This is the lowest member of a gull-wing door's frame, 40 a year. It presses a sponge seal, 10 mm thick and squeezed to 7, on to a sill whose top is at z 570, and it holds the latch, a barrel of 16 mm diameter and 42 mm length that passes through from outside to inside at x 1363. A front post stands on it at x 1022, a rear post's front face is at x 1505, and the door panel is taped to its outboard face with strip 25 wide. A passenger leaning on the shut door puts up to 500 N on the latch, outward.

The rail bends sideways between the two posts when the latch is loaded, and the latch hole sits in the very walls that carry this bending. So I check it there. With 500 N, 142 mm from the rear post, the moment is 50 N m.

Square tube of 25 × 25 × 2 in 6061-T6 gives the tape its full width and the seal a flat face. With a hole of 16.25 through both side walls, its section modulus falls from 1,308 to about 620 mm³, and the stress is 81 MPa. The alloy yields near 240 there, well away from the welds.

The hole passes straight through, so the barrel is held in two walls, 25 mm over their outer faces, and its 0.25 mm of play lets it rock by only about 0.6°. The rail is sawn square, 495 long. It starts at x 1010, flush with the front post's face, and butts on the rear post.

The model, in CadQuery:

```python
"""Bottom rail, drawn along x from the middle of its front end, which stands at x 1010, z 589.5 in the pod."""

import cadquery as cq

TUBE_WALL = 2
RAIL = 25
DOOR_FRAME_X = (1010, 1530)
LATCH_X = 1363
LATCH_D = 16

POST_X = (DOOR_FRAME_X[0] + RAIL / 2, DOOR_FRAME_X[1] - RAIL / 2)

tube = (
    cq.Workplane("YZ")
    .rect(RAIL, RAIL)
    .rect(RAIL - 2 * TUBE_WALL, RAIL - 2 * TUBE_WALL)
    .extrude(POST_X[1] - POST_X[0])
)
latch_hole = (
    cq.Workplane("XZ", origin=(LATCH_X - DOOR_FRAME_X[0], 0, 0))
    .circle((LATCH_D + 0.25) / 2)
    .extrude(RAIL, both=True)
)

result = tube.cut(latch_hole)
```
